Two 6003 bearings (17 x 35 x 10 mm) carry a wheel's axle in one 35 mm bore. Their outer rings must stay 17 mm apart, and this part does that. One outer ring rests on a lip with a 30 mm bore. A circlip holds the other.

The part passes on the wheel's side thrust, at most 110 N in a skidding turn. Of the bearings, it may touch the outer rings only.

Inside it sits a loose sleeve for the inner rings, with a 29 mm collar. Until the axle is pushed in, your part must keep that collar within 0.6 mm of centre. Afterwards the collar turns with the axle and must run clear. The place is greased and sealed. We need 40 a year.

The thrust is small: 110 N on a ring of about 240 mm² is under 0.5 MPa. Aluminium 6061-T6 is ample, and it turns quickly from tube. What counts is the length, 17 mm, with both ends faced square.

The outside is 34.8 mm, so the ring slides into the 35 mm bore with 0.1 mm a side. The bore is 30 mm, like the housing's lip, so it touches the outer rings where the lip does. It leaves 0.5 mm round the 29 mm collar. Together with the 0.1 mm outside, the collar can sit at most 0.6 mm off centre before the axle comes, and it runs free afterwards. Chamfers of 0.3 mm on the outer edges help the ring into the bore.

The part in FreeCAD (millimetres):

```python
"""Bearing spacer."""

import FreeCAD as App
import Part
from FreeCAD import Vector

LIP_D = 30
BEARING_D = 35
SPACER_L = 17
CHAMFER = 0.3

outer_r = (BEARING_D - 0.2) / 2

# Half section of the turned piece, on the XZ plane
section = Part.Face(Part.makePolygon([
    Vector(LIP_D / 2, 0, 0),
    Vector(outer_r - CHAMFER, 0, 0),
    Vector(outer_r, 0, CHAMFER),
    Vector(outer_r, 0, SPACER_L - CHAMFER),
    Vector(outer_r - CHAMFER, 0, SPACER_L),
    Vector(LIP_D / 2, 0, SPACER_L),
    Vector(LIP_D / 2, 0, 0),
]))

spacer = section.revolve(Vector(0, 0, 0), Vector(0, 0, 1), 360)

result = spacer
Part.show(result)
```
